A quadcopter's four arms are gripped between a main plate above and this plate below. It also forms the belly of the aircraft. 200 a year.

Datum: the centre of the aircraft, on this plate's upper face.

- Arms lie flat on it, at 51.3 degrees either side of the fore-and-aft axis, from 31 mm outward; they narrow from 18 mm wide to 13 mm at 70 mm.
- In each arm an M4 screw at 43.6 mm and an M3 screw at 63.8 mm from the centre come down from above. They reach 5.5 mm below the datum face and need a thread.
- One arm's thrust puts up to 95 N down on this plate at the M4 screw.
- Above it, on a 30.5 mm square, are four M3 screw heads of 5.7 mm, to be put in and taken out from below.
- Cooling fins, 21 x 21.6 mm in plan, end 1.5 mm above the centre and need air.
- Outdoor use, with landings in grass.

The plate needs only a flat outline and holes, so I rout it from 2.5 mm phenolic laminate, a cheap sheet. Four lobes, 13 mm wide at their tips, follow the arms out to 68.5 mm, and the edge is drawn in between them to save mass.

Plain threads in 2.5 mm of laminate would strip, so press nuts go in from below, in holes of 4.2 mm for M3 and 5.4 mm for M4. The load then pulls each nut against the plate. The screws reach 3 mm past the underside, enough for nuts 1.5 and 2 mm high.

Holes of 6 mm let the 5.7 mm screw heads through. The vent is 25 mm square, nearly 2 mm beyond the fins on each side. Its corners have a 7 mm radius, which leaves 3.8 mm of laminate to the access holes; sharp corners would leave 0.9 mm.

Phenolic is the weak point: under repeated full thrust I expect no margin, and it has to be tested.

The part in OpenSCAD (millimetres):

```openscad
// Clamp plate. The origin is at the centre of its lower face, 2.5 mm below the brief's datum; z points up.

$fn = 180;
eps = 0.01;

PLATE_T = 2.5;
ARM_ANGLE = 51.3;
ARMS = [180 + ARM_ANGLE, 180 - ARM_ANGLE, ARM_ANGLE, -ARM_ANGLE];  // front left, front right, rear right, rear left
M4_R = 43.6;  // the two screws of an arm, from the centre
M3_R = 63.8;
STACK = 30.5;  // standard flight stack: M3 on a 30.5 square
LOBE_R = 68.5;
LOBE_W = 13;
LOBE_CORNER = 0.8;
WAIST_APEX = 17.4;
WAIST_RADIUS = 31;
WINDOW_RADIUS = 3.5;
CLAMP_APEX = 19;  // front and rear edge of the clamp plate
CLAMP_RADIUS = 22;
VENT = 25;
ACCESS_HOLE = 6;
NUT_SEAT_M3 = 4.2;  // shanks of the press nuts
NUT_SEAT_M4 = 5.4;
STACK_HOLES = [for (a = [-1, 1], b = [-1, 1]) [a * STACK / 2, b * STACK / 2]];

// The point r along a ray, and across to its left.
function polar(r, angle, across = 0) =
    [r * cos(angle) - across * sin(angle), r * sin(angle) + across * cos(angle)];

function unit(v) = v / norm(v);

// The arc of a radius that rounds corner p between its neighbours a and b.
function corner_arc(a, p, b, radius) =
    let (
        u = unit(a - p),
        v = unit(b - p),
        half = acos(u * v) / 2,
        centre = p + unit(u + v) * radius / sin(half),
        start = p + u * radius / tan(half) - centre,
        from = atan2(start[1], start[0]),
        sweep = sign(cross(v, u)) * (180 - 2 * half),
        steps = max(2, ceil($fn * abs(sweep) / 360))
    )
    [for (i = [0:steps]) centre + radius * [cos(from + sweep * i / steps), sin(from + sweep * i / steps)]];

// A face through corners [x, y, radius].
module rounded(corners) {
    n = len(corners);
    xy = [for (c = corners) [c[0], c[1]]];
    polygon([
        for (i = [0:n - 1])
            each corner_arc(xy[(i + n - 1) % n], xy[i], xy[(i + 1) % n], corners[i][2])
    ]);
}

// Corners on the +y side, and their images on the -y side.
function both_sides(corners) = concat(
    corners,
    [for (i = [len(corners) - 1:-1:0]) if (corners[i][1] != 0) [corners[i][0], -corners[i][1], corners[i][2]]]
);

// The two lobes of one side, with the waist between them, from front to rear.
function lobes() =
    let (
        outer = polar(LOBE_R, ARM_ANGLE, -LOBE_W / 2),
        inner = polar(LOBE_R, ARM_ANGLE, LOBE_W / 2)
    )
    [
        [-outer[0], outer[1], LOBE_CORNER],
        [-inner[0], inner[1], LOBE_CORNER],
        [0, WAIST_APEX, WAIST_RADIUS],
        [inner[0], inner[1], LOBE_CORNER],
        [outer[0], outer[1], LOBE_CORNER]
    ];

function arm_holes(r) = [for (angle = ARMS) polar(r, angle)];

module holes(places, d) {
    for (p = places)
        translate([p[0], p[1], -eps])
            cylinder(h = PLATE_T + 2 * eps, d = d);
}

difference() {
    linear_extrude(PLATE_T)
        difference() {
            rounded(both_sides(concat(
                [[-CLAMP_APEX, 0, CLAMP_RADIUS]],
                lobes(),
                [[CLAMP_APEX, 0, CLAMP_RADIUS]]
            )));
            offset(r = 2 * WINDOW_RADIUS)
                square(VENT - 4 * WINDOW_RADIUS, center = true);
        }
    holes(STACK_HOLES, ACCESS_HOLE);
    holes(arm_holes(M3_R), NUT_SEAT_M3);
    holes(arm_holes(M4_R), NUT_SEAT_M4);
}
```
